Under the lid of a floor robot's dirty-water tank hangs a debris basket, and a fan pulls up to 15 kPa on lid and roof. We need a cross wall here that props both and damps the water, yet lets the basket in and out from above.

From the inner face of the tank floor, on the centreline:
- inside width 667 mm, underside of the roof at 257 mm;
- opening in the roof 320 mm wide and 200 mm long; the wall crosses it 72 mm from its rear edge;
- underside of the lid at 262.5 mm, loaded with 960 N;
- basket 140 mm wide, its bottom at 162.5 mm.

The roof beside the opening adds about 1 kN. Roof and sides are lowered over the wall as one hood. Water must pass to drains at both ends. Quantity: 300 a year.

The basket decides the outline. A notch 170 mm wide goes down to 148.5 mm, which leaves 15 mm at each side of the basket and 14 mm under it.

Beside the notch, two 65 mm wide ears rise through the roof opening to 0.5 mm below the lid. At rest the lid seals on its gasket; under suction it sags that half millimetre and is caught. Even if the ears took all 960 N, that is 5 MPa in 1.52 mm sheet. They stay 10 mm inside the opening. Outside it the top edge stands at 257 mm and props the roof.

Five 60 mm holes near the floor let water through slowly, and corners cut by 40 mm drain the rest. The blank is flat 304, laser-cut, welded to the floor and passivated. It is 1 mm narrower than the tank, so the hood slides past.

The model, in CadQuery:

```python
"""Low baffle. Stands under the manhole: the basket hangs in its notch, and its ears bear the lid when the fan sucks.

z = 0 is the underside of the tank floor, 1.52 mm below its inner face."""

import cadquery as cq

SHEET = 1.52
TANK_Y = 335
DIRTY_H = 260
MANHOLE_Y = 160
BASKET = (120, 140, 100)
LID_GAP = 4
FRONT = "YZ"


def about_z(half):
    """An outline seen from the front or rear, from one half."""
    return [*half, *((-y, z) for y, z in reversed(half))]


y, top, ear = TANK_Y - SHEET - 0.5, DIRTY_H - SHEET, DIRTY_H + LID_GAP - 0.5
inner, outer = BASKET[1] / 2 + 15, MANHOLE_Y - 10
baffle = (
    cq.Workplane(FRONT)
    .polyline(about_z([(y - 40, SHEET), (y, SHEET + 40), (y, top - 40), (y - 40, top), (outer, top), (outer, ear), (inner, ear), (inner, 150)]))
    .close()
    .extrude(SHEET)
    .edges("|X")
    .fillet(1.5)
    .faces(">X")
    .workplane(origin=(0, 0, 0))
    .pushPoints([(u, 60) for u in (-220, -110, 0, 110, 220)])
    .hole(60)
)

result = baffle
```
